An actuator swings the front cranks of a mower deck. Its pin runs between an inner crank and this outer lever, which shares the force.

Three bolts lie on one straight line, measured from the pivot:
- 0 mm: M12 pivot bolt, clamping the lever to a turning sleeve
- 62 mm: 8 mm actuator pin
- 113 mm: M10 bolt into a shaft that ties both sides of the machine together

The actuator gives 1,500 N, square to the line at one point of the swing. Its rod sits nearer to this lever than to the crank, 15.4 mm against 29.3 mm, so the lever takes about 980 N. Pivot and shaft support it at its ends. It swings 48° in the open, among wet grass and salt. Quantity: 1,000 a year.

With supports at 0 and 113 mm and the load at 62 mm, the lever is a short beam: 980 × 62 × 51/113 = 27.4 N m at the actuator's pin. That is also where a hole weakens it.

A flat S235 plate of 6.35 mm, 28 mm wide at the pin, has 809 mm³ left beside the 8.2 mm hole. The stress is 34 MPa, so bending leaves a wide margin.

The outline wraps the three holes with radii of 16, 14 and 13.5 mm, and a heel widens it beside the pivot. Holes are 12.2 mm at the pivot, 8.2 mm at the pin and 10.5 mm at the shaft. They are close to their bolts, because play here would let the inner crank and this lever take the load in turn.

Laser cutting makes outline and holes in one step. The plate is tumbled to break its edges and then powder coated, with the three holes and the faces under the bolt heads and against the sleeve and spacer masked. A coat of 0.08 mm a side would take 0.16 mm of the 0.2 mm play at pivot and pin, and would creep under the clamped bolts until they loosen. Once the lever is bolted up, wax sprayed round the bolts, sleeve and spacer keeps salt water off the bare steel.

The part in FreeCAD (millimetres):

```python
"""Lift lever."""

import FreeCAD as App
import Part
from FreeCAD import Vector
from math import acos, atan2, cos, degrees, hypot, radians, sin

CRANK_T = 6.35
PIN_HOLE = 8.2
CLOSE_M10 = 10.5
PIVOT_HOLE = 12.2
CRANK_LEAN = 11
PIN_R, SHAFT_R = 62, 113  # along the lever


def polar(r, angle, about=(0, 0)):
    return about[0] + r * cos(radians(angle)), about[1] + r * sin(radians(angle))


def point(x, z):
    return Vector(x, -CRANK_T / 2, z)


def link(*eyes):
    """The taut outline round circles (x, z, radius), given anticlockwise."""
    ways = [degrees(atan2(b[1] - a[1], b[0] - a[0]) - acos((a[2] - b[2]) / hypot(b[0] - a[0], b[1] - a[1]))) for a, b in zip(eyes, eyes[1:] + eyes[:1])]
    edges = []
    for a, b, before, way in zip(eyes, eyes[1:] + eyes[:1], ways[-1:] + ways, ways):
        middle = before + (way - before) % 360 / 2
        start, mid, end = [point(*polar(a[2], angle, a)) for angle in (before, middle, way)]
        edges.append(Part.Arc(start, mid, end).toShape())
        edges.append(Part.LineSegment(end, point(*polar(b[2], way, b))).toShape())
    return Part.Face(Part.Wire(edges))


PIN = polar(PIN_R, 90 + CRANK_LEAN)  # these two from the pivot
SHAFT = polar(SHAFT_R, 90 + CRANK_LEAN)

thickness = Vector(0, CRANK_T, 0)
upper = link((*PIN, 14), (*SHAFT, 13.5)).extrude(thickness)
lower = link((0, 0, 16), (*PIN, 13.5)).extrude(thickness)

corners = [(0, -15), (27, -11), (12, 38), (0, 20)]
heel = Part.Face(Part.makePolygon([point(*c) for c in corners + corners[:1]])).extrude(thickness)
toe = [e for e in heel.Edges if e.CenterOfMass.distanceToPoint(Vector(27, 0, -11)) < 0.01]
heel = heel.makeFillet(4, toe)

lever = upper.fuse(lower).fuse(heel).removeSplitter()

for (x, z), d in (((0, 0), PIVOT_HOLE), (PIN, PIN_HOLE), (SHAFT, CLOSE_M10)):
    lever = lever.cut(Part.makeCylinder(d / 2, CRANK_T + 2, Vector(x, -CRANK_T / 2 - 1, z), Vector(0, 1, 0)))

result = lever
Part.show(result)
```
